Radio noise escapes through the gap between a network plug and the metal cage it slides into. This part closes the gap and earths the plug on all four sides.

Datum, mm: x from the plug's stop toward the nose (it enters nose first), y from the middle, z from the belly, negative toward the top.

- Cage inside: 14.0 wide, z −8.75…0.2.
- Seat on the plug: a waist at x 0…10.7, 13.1 wide, z −8.35…−0.4, corners of 0.72 radius.
- On the waist's belly side, two bosses 3.2 x 1.0 and 0.4 high at (6.2, ±4.4), to hold the part.
- Between them a raised land to keep clear of: y ±2.2 up to x 6.6, widening to ±4.2 at x 11.
- It goes on after the plug is closed, without tools that mark the plating.
- Indoors, 0–70 °C, repeated plugging. 400,000 a year.

Many light springs in a gap of 0.4 to 0.6 mm call for thin hard strip: 301 spring stainless, 0.12 thick, from a progressive die. One strip wraps the plug, so a single piece serves all four sides.

A collar at x 8.5 to 10.5 goes round the sides and top and stays open on the belly, so the band springs on over the waist. Its corners have a radius of 0.72, six thicknesses, for hard strip.

From the collar, fingers 1.45 wide run back toward the stop: four on each side, six on top. Each is an arch 0.58 high that rises at about 7 degrees from the nose end, so the cage slides up it. Slits of 0.2 part them, with a wider gap of about 2 mm in the middle of the top.

Two feet lie on the belly, shaped round the land. Each is slit into two fingers and has a slot 3.4 x 1.2 that snaps over its boss.

Free, the band measures 14.5 by 9.35; the cage presses in about 0.25 on each side, and 0.4 over top and belly together.

CAD program (FreeCAD, mm):

```python
"""EMI band. Its fingers are drawn free, 14.5 across and 9.35 high; the SFP cage presses them to 14 x 8.95, with 4.8 N on each side and 6.2 N above and below."""

import math

import FreeCAD as App
import Part
from FreeCAD import Vector

WIDTH = 13.55
FIT = 0.1
WAIST_W = 13.1
WAIST_Z = (-8.35, -0.4)
COVER_H = 1.8
BAND_T, COLLAR_X = 0.12, (8.5, 10.5)
BAND_R = 6 * BAND_T  # hard strip, bent along its rolling direction
FOOT_Y, FOOT_KNEE_X, FOOT_TIP_W, FOOT_SLIT_X = (2.3, 5.8), 6.6, 1.7, 3.2
BOSS_X, BOSS_Y, BOSS_L, BOSS_W = 6.2, 4.4, 3.2, 1.0
FINGER_X, FINGER_W, SLIT_W, FINGER_R, FINGER_FLAT = 0.4, 1.45, 0.2, 1.0, 0.2
CREST_X, CREST_H, FOOT_CREST_H, SIDE_FINGERS = 3.6, 0.58, 0.6, 4  # a finger's arch
TOP_FINGERS, TOP_FINGERS_Y = 3, 3.4  # on each side of the middle


def finger_course(crest_h):
    """The corners of a spring finger's inner face, from the collar's front edge to its tip: (x, height over the waist)."""
    return [(COLLAR_X[1], 0), (COLLAR_X[0] - FINGER_FLAT, 0), (CREST_X, crest_h), (FINGER_X, 0)]


def spring_finger(crest_h, width):
    course = [Vector(x, -width / 2, z) for x, z in finger_course(crest_h)]
    runs = [(b - a).normalize() for a, b in zip(course, course[1:])]
    # The start, middle and end of each bend, with the strip's direction there
    inner, along = [course[0]], [runs[0]]
    for corner, before, after in zip(course[1:], runs, runs[1:]):
        half = before.getAngle(after) / 2
        setback = FINGER_R * math.tan(half)
        to_arc = FINGER_R * (1 / math.cos(half) - 1)
        inner += [
            corner - before * setback,
            corner + (after - before).normalize() * to_arc,
            corner + after * setback,
        ]
        along += [before, (before + after).normalize(), after]
    inner.append(course[-1])
    along.append(runs[-1])
    outer = [p + Vector(d.z, 0, -d.x) * BAND_T for p, d in zip(inner, along)]
    # Out along the inner face and back along the outer one
    back = outer[::-1]
    curves = []
    for p, following in ((inner, back), (back, inner)):
        curves += [
            Part.LineSegment(p[0], p[1]),
            Part.Arc(p[1], p[2], p[3]),
            Part.LineSegment(p[3], p[4]),
            Part.Arc(p[4], p[5], p[6]),
            Part.LineSegment(p[6], p[7]),
            Part.LineSegment(p[7], following[0]),
        ]
    return Part.Face(Part.Wire([c.toShape() for c in curves])).extrude(Vector(0, width, 0))


def foot_plan(tip_x):
    """One foot of the band: (x, y) round its outline."""
    inner, outer = FOOT_Y
    return [(tip_x, inner), (FOOT_KNEE_X, inner), (COLLAR_X[1], outer - FOOT_TIP_W), (COLLAR_X[1], outer), (tip_x, outer)]


def slot(x, y, length, width):
    """A round-ended slot along X, centred on (x, y)."""
    r = width / 2
    a = length / 2 - r
    z = -COVER_H
    curves = [
        Part.LineSegment(Vector(x - a, y - r, z), Vector(x + a, y - r, z)),
        Part.Arc(Vector(x + a, y - r, z), Vector(x + a + r, y, z), Vector(x + a, y + r, z)),
        Part.LineSegment(Vector(x + a, y + r, z), Vector(x - a, y + r, z)),
        Part.Arc(Vector(x - a, y + r, z), Vector(x - a - r, y, z), Vector(x - a, y - r, z)),
    ]
    return Part.Face(Part.Wire([c.toShape() for c in curves])).extrude(Vector(0, 0, 2 * COVER_H))


finger, middle, height = spring_finger(CREST_H, FINGER_W), sum(WAIST_Z) / 2, WAIST_Z[1] - WAIST_Z[0]

# Each foot is one wide arch, slit into two fingers, with a slot that snaps over its boss
boss_slot = slot(BOSS_X, BOSS_Y, BOSS_L + 2 * FIT, BOSS_W + 2 * FIT)
slit = slot(0, sum(FOOT_Y) / 2, 2 * FOOT_SLIT_X, SLIT_W)
outline = [Vector(x, y, -COVER_H) for x, y in foot_plan(0)]
foot = (
    Part.Face(Part.makePolygon(outline + outline[:1]))
    .extrude(Vector(0, 0, 2 * COVER_H))
    .cut(boss_slot)
    .cut(slit)
    .common(spring_finger(FOOT_CREST_H, WIDTH).translated(Vector(0, 0, WAIST_Z[1])))
)

# The collar, open between the feet
collar_l = COLLAR_X[1] - COLLAR_X[0]


def rounded_block(wall):
    """The waist inside the collar, grown by wall all round."""
    w, h = WAIST_W + 2 * wall, height + 2 * wall
    block = Part.makeBox(collar_l, w, h, Vector(COLLAR_X[0], -w / 2, middle - h / 2))
    along_x = [e for e in block.Edges if e.BoundBox.XLength > collar_l / 2]
    return block.makeFillet(BAND_R + wall, along_x)


waist = rounded_block(0)
opening = Part.makeBox(collar_l, 2 * FOOT_Y[1], height, Vector(COLLAR_X[0], -FOOT_Y[1], -height / 2))
collar = rounded_block(BAND_T).cut(waist).cut(opening)
parts = [foot, foot.mirror(Vector(0, 0, 0), Vector(0, 1, 0))]

# Fingers on both sides and the top
pitch = FINGER_W + SLIT_W
top_finger = finger.rotated(Vector(0, 0, 0), Vector(1, 0, 0), 180)
for side in (1, -1):
    side_finger = finger.rotated(Vector(0, 0, 0), Vector(1, 0, 0), -90 * side)
    for i in range(SIDE_FINGERS):
        offset = (i - (SIDE_FINGERS - 1) / 2) * pitch
        parts.append(side_finger.translated(Vector(0, side * WAIST_W / 2, middle + offset)))
    for i in range(TOP_FINGERS):
        offset = (i - (TOP_FINGERS - 1) / 2) * pitch
        parts.append(top_finger.translated(Vector(0, side * TOP_FINGERS_Y + offset, WAIST_Z[0])))

result = collar.multiFuse(parts).removeSplitter()
Part.show(result)
```
